- Drives one side of a 7 knot catamaran; right-handed, fixed pitch.
- Datum: the shaft's shoulder, with distances measured aft along the shaft.
- Shoulder: 20 mm across, bevelled to 18.8 mm at its face.
- Shaft: 16 mm across up to 45 mm, then M12 with a 24 mm washer and locknut.
- Drive pin through the shaft at 6 mm: 5 mm across, 32 mm long.
- The pod's tail ahead ends 56 mm across.
- A guard ring, 278 mm in bore, runs from 22 mm ahead of the datum to 58 mm behind it.
- Duty: 1,200 rpm, 11 N m continuous, 20 N m peak; about 245 N of thrust at 7 knots.
- Always in sea water. Six a year.

At six a year a moulding tool is out of reach, and milling twisted blades is slow. Powder-printed PA12 makes them in one piece and doesn't corrode.

The diameter is 256 mm, which leaves 11 mm to the guard. A pitch of 260 mm advances 5.2 m/s at 1,200 rpm; 7 knots is 3.6 m/s, so the slip is 31%. Three blades share the thrust, 82 N each. At the hub, about 62 mm inboard of that force, a section 43 × 12.5 mm sees some 8 MPa.

The hub starts 56 mm across to continue the pod's tail. It is 46 mm long, just past the shaft's plain end, so the washer clamps the hub and not the shaft. In front, the hub rests on a ring of the shoulder only 1.15 mm wide, some 50 mm². PA12 yields near 45 MPa, so that seat gives way at about 2.3 kN, or some 5 N m on the locknut beyond its own drag. Run the nut up only until the propeller has no end play. The pin lies in a slot 5.5 mm wide, open at the front, and the propeller slides off without driving the pin out. At 20 N m the pin presses on the slot with some 825 N on each side of the shaft. Over the pin's full width that would be 21 MPa, but a round pin meets a flat wall on a line, at first with about 160 MPa. So it will bed into the PA12 by up to 0.3 mm; the drive holds, with that much more play.

The model, in CadQuery:

```python
"""Starboard propeller. z runs aft along the shaft, whose shoulder is at z = 338."""

import math
import cadquery as cq

PROP_Z = 338
PROP_HUB_L = 46
PROP_R = 128
PROP_PITCH = 260
PROP_PIN_Z = 344


def propeller():
    """Three blades of one pitch, on a hub that is slotted for its drive pin; their sections are plain ellipses"""
    middle = PROP_Z + PROP_HUB_L / 2
    rows = [(20, 38, 14), (31, 45, 12), (44, 54, 11), (64, 68, 9), (86, 74, 7.5), (106, 64, 6), (120, 42, 4.5), (PROP_R, 14, 3)]  # radius, chord, thickness
    sections = [
        cq.Wire.makeEllipse(
            chord / 2,
            thick / 2,
            cq.Vector(r, 0, middle),
            cq.Vector(1, 0, 0),
            cq.Vector(0, 2 * math.pi * r, PROP_PITCH),
        )
        for r, chord, thick in rows
    ]
    blade = cq.Workplane(obj=cq.Solid.makeLoft(sections))

    screw = (
        cq.Workplane("XZ")
        .polyline([(0, PROP_Z), (28, PROP_Z), (28, PROP_Z + 26), (24, PROP_Z + PROP_HUB_L), (0, PROP_Z + PROP_HUB_L)])
        .close()
        .revolve(360, (0, 0, 0), (0, 1, 0))
    )
    for angle in (30, 150, 270):
        screw = screw.union(blade.rotate((0, 0, 0), (0, 0, 1), angle))

    shaft = cq.Workplane("XY", origin=(0, 0, PROP_Z))
    bore = shaft.circle(16.5 / 2).extrude(PROP_HUB_L)
    slot = shaft.rect(34, 5.5).extrude(PROP_PIN_Z + 3 - PROP_Z)
    return screw.cut(bore).cut(slot)


result = propeller()
```
